Where an arm enters the drone's body, the frame is open at the top. This cover keeps spray and washing water off the arm's clamp and the motor leads that enter the arm.

Datum: the aircraft's middle, at the level of the frame's rim; the part sits at −x, +y. The outer rim runs through (−205, 128) and (−225, 170), then at 45° to (−178, 217). A tank's upright flank stands from (−142, 94) to (−176, 216). It starts 10 mm above the rim, where the tank's shoulder roofs the frame, and rises to 70 mm or more. The tank lifts straight up and has 1.5 mm play each way. Nothing inside stands above the rim.

A boss at (−202, 138), level with the rim, has a pilot for a 2.9 mm tapping screw. Two walls can locate the part: the inner face of the 45° wall, 275.8 mm from the middle, and a wall at x = −161 near y = 93. One screw must be enough. Sun and pesticide drift. 6,000 a year.

Sunlight and a light load lead to ASA, moulded with a 2.5 mm wall.

The side toward the tank stays open. The tank's own flank screens it at a gap of 3.6 to 4.3 mm along the roof's edge, and 6.0 to 7.6 mm at the flank's rounded ends, measured square to the edge. Left open, this gap would let water that runs down the flank drip on the clamp. A strip of soft EPDM rubber, 1 mm thick and 24 mm wide, closes it: half its width is taped to the roof's outer face, and the other 12 mm stand over the edge as a lip. At the roof's slope of 34° the lip reaches 9.9 mm across, and the widest gap, with the tank pushed away, is 7.6 + 1.5 = 9.1 mm. With the tank pushed close, 3.6 − 1.5 = 2.1 mm are left, so the lip isn't pinched. The tank turns the lip down against its flank as it is lowered. Water gathers in this fold and runs along the roof's edge, which falls 13 mm toward the 45° wall, and drops there, clear of the clamp. The core draws down through the open underside, without slides. The roof falls in three facets from 52 mm above the rim beside the tank to 5 mm at the outer edge, so water runs outward.

One screw would let the cover turn. Two tabs therefore reach 5 mm below the rim, one behind the 45° wall and one beside the wall at x = −161, each with 0.3 mm play. Their tips taper to find their places. A web inside the roof carries the first tab; the second is a tongue of the skirt.

The screw sits in a deep well, so its head bears 2.5 mm above the frame's boss and a short screw is enough.

The part in FreeCAD (millimetres):

```python
"""Left root cover, drawn at +x and mirrored at the end. The frame's rim, the brief's datum, lies at z = 46."""

import math
import FreeCAD as App
import Part
from FreeCAD import Vector

DRAFT, LEAST_DRAFT = 1.0, 0.6
SKIN = 2.5  # wall of covers and small mouldings
TAPPING_CLEAR = 3.2
FRAME_TOP = 46
FRAME_WALL = 3.5
FRAME_SIDE = 205
SOCKET_INSIDE = 161
FRAME_FLANK = [(FRAME_SIDE, 128), (225, 170)]
ARM_ANGLE = 45
POD_PEAK, POD_FRONT, POD_CORNER, POD_KNEE, POD_HEEL = (145, 93, 99), (179, 216, 85), (224, 169, 51), (205, 128, 51), (184, 92, 51)
POD_SCREW = (202, 138)
POD_TAB, POD_TAB_T, POD_TAB_DEPTH, POD_TAB_PLAY, POD_TAB_LEAD = 6, 1.6, 5, 0.3, 3  # two tabs keep it from turning on its screw


def tan(angle):
    return math.tan(math.radians(angle))


def cos(angle):
    return math.cos(math.radians(angle))


def rect(w, h, x, y, z):
    corners = [(x - w / 2, y - h / 2), (x + w / 2, y - h / 2), (x + w / 2, y + h / 2), (x - w / 2, y + h / 2)]
    points = [Vector(*p, z) for p in corners]
    return Part.makePolygon([*points, points[0]])


def prism(w, h, x, y, z0, z1, draft):
    """The outline at z0, narrowing toward z1 by the draft."""
    less = abs(z1 - z0) * tan(draft)
    return Part.makeLoft([rect(w, h, x, y, z0), rect(w - 2 * less, h - 2 * less, x, y, z1)], True, True)


def rod(d, z0, z1, at, draft=0):
    """A round boss or hole of diameter d at z0, narrowing toward z1 by the draft."""
    base, height = Vector(*at, z0), z1 - z0
    return Part.makeCone(d / 2, d / 2 - height * tan(draft), height, base) if draft else Part.makeCylinder(d / 2, height, base)


def facet(a, b, c, inside):
    """The plane through three corners, facing away from a point inside."""
    a, b, c = Vector(*a), Vector(*b), Vector(*c)
    normal = (b - a).cross(c - a).normalize()
    return a, normal if normal.dot(a - Vector(*inside)) > 0 else normal * -1


def walls(points, z=0, draft=0):
    """Planes on the sides of an anticlockwise outline at z, which lean in above it by the draft."""
    corners = [Vector(*p, z) for p in points]
    return [(a, ((b - a).normalize().cross(Vector(0, 0, 1)) + Vector(0, 0, tan(draft))).normalize())
            for a, b in zip(corners, [*corners[1:], corners[0]])]


def faceted(planes, inset=0):
    """The solid inside the planes, less an inset."""
    solid = Part.makeBox(1000, 1000, 1000, Vector(-500, -500, -500))
    for point, normal in planes:
        outside = Part.makeBox(4000, 4000, 4000, Vector(-2000, -2000, 0))
        place = App.Placement(point - normal * inset, App.Rotation(Vector(0, 0, 1), normal))
        solid = solid.cut(outside.transformed(place.toMatrix()))
    return solid.Solids[0]


def pod_body(inset=0):
    inside = (180, 150, 50)
    roof = [facet(POD_PEAK, a, b, inside) for a, b in ((POD_FRONT, POD_CORNER), (POD_CORNER, POD_KNEE), (POD_KNEE, POD_HEEL))]
    # The open side leaves room for a rubber lip, 1 mm thick, that is taped along the roof's edge and bends down against the tank
    plan = [(POD_PEAK[0], POD_HEEL[1]), POD_HEEL[:2], FRAME_FLANK[0], FRAME_FLANK[1], (POD_FRONT[0], sum(FRAME_FLANK[1]) - POD_FRONT[0])]
    *skirt, (point, normal) = walls(plan, FRAME_TOP, DRAFT)
    open_side = (point + normal * inset, normal)
    return faceted([*roof, *skirt, open_side, (Vector(0, 0, FRAME_TOP - inset), Vector(0, 0, -1))], inset)


def pod_counterbore():
    return rod(6.2, FRAME_TOP + SKIN, 80, POD_SCREW, -DRAFT)


def pod_tabs():
    """A rib that reaches down behind the frame's 45° wall, and a tongue of the skirt beside the wall at x = 161 (−161 once mirrored)."""
    wall, tip = sum(FRAME_FLANK[1]) * cos(ARM_ANGLE) - FRAME_WALL, FRAME_TOP - POD_TAB_DEPTH
    start = wall - POD_TAB_PLAY - POD_TAB
    web = prism(2 * POD_TAB, POD_TAB_T, start + POD_TAB, 0, FRAME_TOP, POD_PEAK[2], -LEAST_DRAFT)
    web = web.rotated(Vector(0, 0, 0), Vector(0, 0, 1), ARM_ANGLE).common(pod_body(1))
    front = prism(POD_TAB, POD_TAB_T, start + POD_TAB / 2, 0, FRAME_TOP, tip, POD_TAB_LEAD)
    front = front.rotated(Vector(0, 0, 0), Vector(0, 0, 1), ARM_ANGLE)
    back = prism(POD_TAB, SKIN, SOCKET_INSIDE - POD_TAB_PLAY - POD_TAB / 2, POD_HEEL[1] + SKIN / 2, FRAME_TOP, tip, POD_TAB_LEAD)
    return [web, front, back]


def make_right_root_cover():
    cover = pod_body().cut(pod_body(SKIN))
    cover = cover.fuse(rod(10.5, FRAME_TOP, 80, POD_SCREW, -DRAFT).common(pod_body(1))).removeSplitter()
    cover = cover.fuse(pod_tabs()).removeSplitter()
    cover = cover.cut(pod_counterbore()).cut(rod(TAPPING_CLEAR, FRAME_TOP, 60, POD_SCREW))
    return cover.removeSplitter()


result = make_right_root_cover().mirror(Vector(0, 0, 0), Vector(1, 0, 0))
Part.show(result)
```
